A bearing is wanted for the free end of a brush roller. Users pull it off by hand to clear hair, then push it back on.

Take the end of the 5 mm stainless shaft as datum. The bearing sits in a plastic seat 11.3 mm wide, closed above and open below. The seat's back plate is 7 mm inboard of the shaft's end. A keeper stands 5.6 mm under the axis, with a wall 2.15 mm beyond the shaft's end. The bearing itself must not turn.

The faster roller runs at 1,600 rpm with about 1.6 N on this end. A jam puts 14 N on it for a moment. There is dust and hair, and nobody will oil it. Two per robot, 100,000 a year.

Acetal runs dry on steel, so the cap is the bearing and needs no bush. At 1,600 rpm the shaft's surface moves at 0.42 m/s. The pressure is 1.6 / (5 × 6.8) = 0.05 MPa, a very light duty.

It is a block 11 mm square at its open end, and draft narrows it to 10.8 mm at the closed end. The flats keep it from turning in its seat, with 0.15 mm of play on each side at the open end and a little more at the other. The 2 mm corners help it find the seat.

The bore is 5.2 mm with a small lead-in. It takes 6.8 mm of shaft and ends 0.3 mm beyond it. The outer end is closed, so hair can enter from one side only.

It is injection moulded. The gate lies in a dimple 0.5 mm deep in the closed end, so its stub can't touch the keeper's wall.

The part in CadQuery (millimetres):

```python
"""Bearing cap. z runs outward along the shaft's axis, and the shaft ends at z = 103."""

import cadquery as cq

WALL = 2
DRAFT = 0.6
RUN = 0.2
LEAD = 0.3
GATE_SINK = 0.5
GATE_W = 3
HOOD_X = (-85.5, 94)
SHAFT_D = 5
SHAFT_X = (-91.5, 103)
CAP_W = 11


def seat(d, mouth, end, lead=LEAD):
    """Bores with a lead-in at the mouth."""
    return turned([(0, mouth), (d / 2 + lead, mouth), (d / 2, mouth + (lead if end > mouth else -lead)), (d / 2, end), (0, end)])


def turned(profile):
    """A solid of revolution about z, from its (radius, z) corners."""
    return cq.Workplane("XZ").polyline(profile).close().revolve(360, (0, 0), (0, 1))


x0 = HOOD_X[1] + WALL + 0.2
outline = cq.Sketch().rect(CAP_W, CAP_W).vertices().fillet(2)
cap = (
    cq.Workplane("XY", origin=(0, 0, x0))
    .placeSketch(outline)
    .extrude(SHAFT_X[1] + 2 - x0, taper=DRAFT)
    .cut(seat(SHAFT_D + RUN, x0, SHAFT_X[1] + 0.3))
)
gate = cq.Workplane("XY", origin=(0, 0, SHAFT_X[1] + 2)).circle(GATE_W / 2).extrude(-GATE_SINK)

result = cap.cut(gate)
```
